An eight-pole rotor core is built from these sheets in two packs of 48 mm, and 960,000 are needed a year. About the shaft axis, they sit on a knurled 26 mm shaft with a keyway 4 mm wide whose floor is 11.5 mm out, and carry eight curved magnets round the outside, 16.8 mm wide with an inner radius of 25.23 mm, glued on. The stator around them has twelve slots, so the two packs must stand turned against each other by half a cogging step, and a single keyway has to set that angle; the core passes 25 Nm at its peak, should have little inertia, and turns at up to 6,000 rpm.

Twelve slots and eight poles cog 24 times a turn, every 15°, so the packs must differ by 7.5°. Two kinds of sheet would need two dies. Instead the poles sit 3.75° off the key tab, and one pack is turned over.

The tab is 3.9 mm wide in the 4 mm keyway and stays 0.3 mm off its floor. The core is 50.4 mm across, which leaves 0.03 mm for glue under the magnets. Eight ribs, 2.4 mm wide and 1 mm high, stand between the magnets and place them, with about 0.14 mm a side.

Eight 5 mm holes save inertia. They lie under the pole centres, where the core carries least flux. Four half-sheared interlocks lie between the poles. A progressive die punches 0.5 mm M400-50A and clinches each sheet onto the one before, so the packs come out whole.

CAD program (build123d, mm):

```python
"""Rotor lamination. The poles lie half the stagger from the tab; the front pack is turned over, which gives the whole."""

import math
from build123d import *

SHEET_T = 0.5
LOCK_D, LOCK_H, LOCK_TIGHT = 2, 0.3, 0.02  # interlocks: half-sheared pegs that clinch each sheet into the next
KEY_PLAY = 0.1
POLES = 8
STAGGER = 7.5
CORE_D, CORE_BORE = 50.4, 26
MAGNET_RIB_W, MAGNET_RIB_H = 2.4, 1
LIGHT_HOLE_D, LIGHT_HOLE_AT = 5, 18.5
ROTOR_LOCK_AT = 17
ROTOR_LOCKS = 4
KEYWAY_W = 4
TAB_AT = 11.8


def polar(r, degrees):
    return (r * math.cos(math.radians(degrees)), r * math.sin(math.radians(degrees)))


ROTOR_LOCK_PLACES = [polar(ROTOR_LOCK_AT, (STAGGER + 360 / POLES) / 2 + 360 * k / ROTOR_LOCKS) for k in range(ROTOR_LOCKS)]


def interlocked(outline, places):
    """A sheet with a pit below and a peg above at each place. The die pierces them right through in the sheet that parts two packs; drawn like the others."""
    with BuildPart() as sheet:
        extrude(outline, SHEET_T)
        with Locations(*places):
            Cylinder(LOCK_D / 2, LOCK_H, align=(Align.CENTER, Align.CENTER, Align.MIN), mode=Mode.SUBTRACT)
            with Locations((0, 0, SHEET_T)):
                Cylinder((LOCK_D + LOCK_TIGHT) / 2, LOCK_H, align=(Align.CENTER, Align.CENTER, Align.MIN))
    return sheet.part


with BuildSketch() as outline:
    Circle(CORE_D / 2)
    with PolarLocations(CORE_D / 2, POLES, 180 / POLES + STAGGER / 2):
        RectangleRounded(2 * MAGNET_RIB_H, MAGNET_RIB_W, 0.4)
    Circle(CORE_BORE / 2, mode=Mode.SUBTRACT)
    with Locations((TAB_AT, 0)):
        RectangleRounded(KEYWAY_W, KEYWAY_W - KEY_PLAY, 0.3, align=(Align.MIN, Align.CENTER))
    with PolarLocations(LIGHT_HOLE_AT, POLES, STAGGER / 2):
        Circle(LIGHT_HOLE_D / 2, mode=Mode.SUBTRACT)

result = interlocked(outline.sketch, ROTOR_LOCK_PLACES)
```
